At the foot of a hollow mast stands the gearmotor of a chain hoist. The mast needs a bottom that holds it and squares the section. Datum: the middle of the mast, x rearward, y to the right.

- Mast: 3 mm steel, 194 × 194 mm inside, inner corner radius 4; its rear wall has a gap of 118 mm.
- Gearmotor on top: M6 threads, 13 deep, at x −44 and 28, y 25 and 73.
- The chain pulls it upward near x −22, y 0, with 900 N, and 1,800 at peak.
- A rubber stop for the carriage, tapped M6, stands at x 48, y 0.
- Two guide rails end on the upper face, along the side walls.
- The mast ends 46 mm above the ground; leave 35 mm free, screw heads included.
- Dry indoor use. Quantity: 300 a year.

A flat plate does all of this: 6 mm S235, laser cut to 193 × 193 mm, set flush in the mast's end and welded round, then coated with it. Corners of 5 mm radius clear the mast's 4 mm bends. A plate of 194 mm would be exactly as wide as the mast is inside, with no play for the tolerances of cutting and folding. At 193 mm it leaves 0.5 mm a side for the weld to bridge.

Its thickness follows from the chain. For a square plate held at its edges, the peak pull gives roughly 0.75 × 1,800 / 6² = 38 MPa along the weld. The screws ask more of it. The chain pulls outside their pattern, so the pair at y 25 carries 1,800 × 73 / 48 = 2,740 N, and the screw at x −44 takes 50 / 72 of that, 1,900 N. Round its 10 mm head, with the plate's edges free to turn, this gives about 3 × 1,900 / (2π × 6²) × (1.3 × ln(2 × 193 / (π × 5)) + 0.435) = 116 MPa, half the 235 at which S235 yields. The gap in the rear wall leaves part of one edge unheld, and the gearmotor hangs to one side, so that reserve is welcome.

The plate also closes the open mast section at its lower end, which helps against twisting.

Five holes of 6.6 mm take M6 screws from below: four for the gearmotor and one for the stop. With 6 mm heads under a flush plate, 40 mm remain to the ground. The clearance in the holes lets the motor be lined up with its chain before tightening.

The model, in build123d:

```python
"""Mast floor. The origin is on its lower face, 22 mm behind the middle of the mast; x runs rearward, y to the right and z upward."""

from build123d import *

CLEAR = {3: 3.4, 4: 4.5, 5: 5.5, 6: 6.6, 8: 9, 10: 11, 12: 13.5}  # ISO 273 clearance holes
SHEET = 3  # the mast's wall
MAST = 200
MAST_X = -22
MAST_R = 4
CAP_T = 6
WALL_Y = MAST / 2 - SHEET
FLOOR_PLAY = 0.5  # on each side, for the tolerances of cutting and folding; the weld bridges it
WORM_SCREWS = [(x, y) for x in (-66, 6) for y in (25, 73)]
TROLLEY_X = 24
TROLLEY_T = 4
BUFFER_X = TROLLEY_X + TROLLEY_T / 2

with BuildPart() as plate:
    with BuildSketch():
        with Locations((MAST_X, 0)):
            RectangleRounded(2 * (WALL_Y - FLOOR_PLAY), 2 * (WALL_Y - FLOOR_PLAY), MAST_R + 1)
        with Locations(*WORM_SCREWS, (BUFFER_X, 0)):
            Circle(CLEAR[6] / 2, mode=Mode.SUBTRACT)
    extrude(amount=CAP_T)

result = plate.part
```
